Cooler and backbone of a 1.6 kg servo drive. Coordinates: x back from the front, y down from the top, z from the device seat towards the boards.

- M3 points on the seat (x, y). Boards: 26.7, 106; 26.7, 174; 34.1, 72; 70.8, 183; 100.2, 72; 100.2, 184. Inverter: 62.3, 140.4; 101.7, 140.4. Rectifier: 70.8, 89. Thermistor: 78.2, 167.5. Resistor: 26.7, 42; 85.5, 42.
- Sheet cover, 1 mm, slides on from the front: outside y 0 to 199, z up to 49. Its front (x 0 to 1) ends at z −5, its top and bottom at z −7. M3 in top and bottom at x 30.4 and 118.6, z −3.5.
- Wall tabs at x 149: M3 at y 4 and 191, z 7.5 and 27.5.
- Two M4 earth screws in front: y 183 and 193, z −17.
- 30 W loss, 40 °C still air.
- The part may reach z −35.
- 4,000 a year.

Still air wants upright fins, and they run the drive's full height, so an extrusion in 6063-T6 gives nearly the whole shape. It is cut to 196.4 mm, which leaves 0.3 mm of play inside the cover at each end.

The base is 5 mm thick. Fins at 7.35 mm pitch put the gaps behind most of the seat's tapped holes, so taps run out into air. The fins are 20 mm deep: 20 gaps × 2 × 20 × 196 mm gives 0.157 m². But the gaps are only 5.35 mm wide and 196 mm tall, and air rises through them slowly: at about 3 W/m²K, 30 W raises it by about 64 K, to 104 °C. That leaves the inverter and the boards little margin, so the fins as drawn must change before the die is made: leave out every second one, keeping the two with bosses, and take the rest down to z −35. Then 10 gaps × 2 × 30 × 196 mm gives 0.118 m², the wider gaps give about 5.5 W/m²K, and the rise is about 46 K.

The first and last fins are 4 mm thick. The front one takes the M4 earth threads. The last continues past the base as a rear wall up to z 47.1, which closes the drive and takes the tab screws. Two fins carry round bosses for the cover's end screws. Bevels 3 mm long at the front corners guide the cover on.

CAD program (CadQuery, mm):

```python
"""Heat sink A."""

import math
import cadquery as cq

DEPTH, SINK_BASE, SINK_BACK, FIN_GAPS, FIN_T = 149, 5, 4, 20, 2
FIN_PITCH = (DEPTH - FIN_T) / FIN_GAPS
FIN_X = [FIN_T / 2 + k * FIN_PITCH for k in range(FIN_GAPS + 1)]
GAP_X = [x + FIN_PITCH / 2 for x in FIN_X[:-1]]  # tapped holes come out between the fins
STEEL_T = 1
FLANGE_EDGE = -7
SINK_END, SINK_TOP, SINK_LEAD_IN = STEEL_T + 0.3, STEEL_T + 0.9, (3, 1)  # the cover slides on with play at its flanges and bends
COVER_SCREWS = [(FIN_X[4], -3.5), (FIN_X[16], -3.5)]
TAB_HOLES = ((-10, -8), (10, -8))
EARTH_STUDS = (6, 16)
STACK_HOLES = [(GAP_X[3], 38), (GAP_X[3], 106), (GAP_X[4], 4), (GAP_X[9], 115)]  # carry both boards
REAR_HOLES = [(GAP_X[13], 4), (GAP_X[13], 116)]
MODULE_AT = (82, 71.6)
MODULE_SCREWS = 39.4
MODULE_SCREWS_OFF = 0.8
MODULE_HOLES = [(way * MODULE_SCREWS / 2, MODULE_SCREWS_OFF) for way in (-1, 1)]
BRIDGE_AT = (GAP_X[9], 21)
DEVICE_HOLES = [(MODULE_AT[0] + x, MODULE_AT[1] + y) for x, y in MODULE_HOLES] + [BRIDGE_AT]
RESISTOR_X = (GAP_X[3], GAP_X[11])
THERMISTOR_AT = (GAP_X[10], 99.5)
HEIGHT, SIDE, FINS = 199, 49, 25
EARTH_Z, BOARD_Y, RESISTOR_Y = -17, 68, 42
TAB_Z, TAB_RAISE = 17.5, 4


def outline(*points):
    """A closed polygon; a third number rounds that corner."""
    corners = [p[:2] for p in points]
    sketch = cq.Sketch().polygon(corners + corners[:1])
    for radius in sorted({p[2] for p in points if len(p) > 2}):
        rounded = [p[:2] for p in points if p[2:] == (radius,)]
        sketch = (
            sketch.reset()
            .vertices()
            .filter(lambda v: any(math.dist(p, v.toTuple()[:2]) < 1e-5 for p in rounded))
            .fillet(radius)
        )
    return sketch.reset()


def sink_holes():
    """The M3 holes in the seat: board spacers, power devices, thermistor, braking resistor."""
    return [(x, BOARD_Y + y) for x, y in STACK_HOLES + REAR_HOLES + DEVICE_HOLES + [THERMISTOR_AT]] + [(x, RESISTOR_Y) for x in RESISTOR_X]


def lead_ins():
    """The bevels that guide the cover's flanges on to the heat sink's ends, each as two points"""
    long, deep = SINK_LEAD_IN
    return [[(0, y + way * deep), (long, y)] for y, way in ((SINK_END, 1), (HEIGHT - SINK_END, -1))]


def tab_screws():
    """(y, z) of the screws through the upper and the lower tab into the heat sink's back."""
    return [(y, TAB_Z + across) for y in (-TAB_RAISE - TAB_HOLES[0][1], HEIGHT + TAB_HOLES[0][1]) for across, _ in TAB_HOLES]


def sink_profile():
    tip, root, back = -FINS, -SINK_BASE, DEPTH - SINK_BACK
    # flush with the cover
    points = [(STEEL_T + 0.2, 0, 0.4), (STEEL_T + 0.2, root - 0.2), (0, root - 0.2), (0, tip, 0.6), (SINK_BACK, tip, 0.6), (SINK_BACK, root, 1.2)]
    for x in FIN_X[1:-1]:
        points += [(x - FIN_T / 2 - 0.2, root, 1.5), (x - FIN_T / 2 + 0.2, tip, 0.6), (x + FIN_T / 2 - 0.2, tip, 0.6), (x + FIN_T / 2 + 0.2, root, 1.5)]
    points += [(back, root, 1.2), (back, tip, 0.6), (DEPTH, tip, 0.6), (DEPTH, SIDE - SINK_TOP, 0.6), (back, SIDE - SINK_TOP, 0.6), (back, 0, 1)]
    return outline(*points).push(COVER_SCREWS).circle(3.2).reset().clean()


top, bottom = SINK_END, HEIGHT - SINK_END
sink = cq.Workplane("XZ", origin=(0, bottom, 0)).placeSketch(sink_profile()).extrude(bottom - top)

for start, end in lead_ins():
    sink = sink.cut(
        cq.Workplane("XY").polyline([start, end, (start[0], end[1])]).close().extrude(FLANGE_EDGE - 0.5)
    )

sink = sink.cut(cq.Workplane("XY").pushPoints(sink_holes()).circle(1.5).extrude(-(SINK_BASE + 1)))

for y, way in ((top, -1), (bottom, 1)):
    end_face = cq.Workplane("XZ", origin=(0, y, 0))
    sink = sink.cut(end_face.pushPoints(COVER_SCREWS).circle(1.5).extrude(way * 7))
    sink = sink.cut(end_face.pushPoints(COVER_SCREWS).circle(1.25).extrude(way * 9))

sink = sink.cut(
    cq.Workplane("YZ", origin=(DEPTH, 0, 0)).pushPoints(tab_screws()).circle(1.5).extrude(-SINK_BACK)
)
sink = sink.cut(
    cq.Workplane("YZ").pushPoints([(HEIGHT - up, EARTH_Z) for up in EARTH_STUDS]).circle(2).extrude(SINK_BACK)
)

result = sink
```
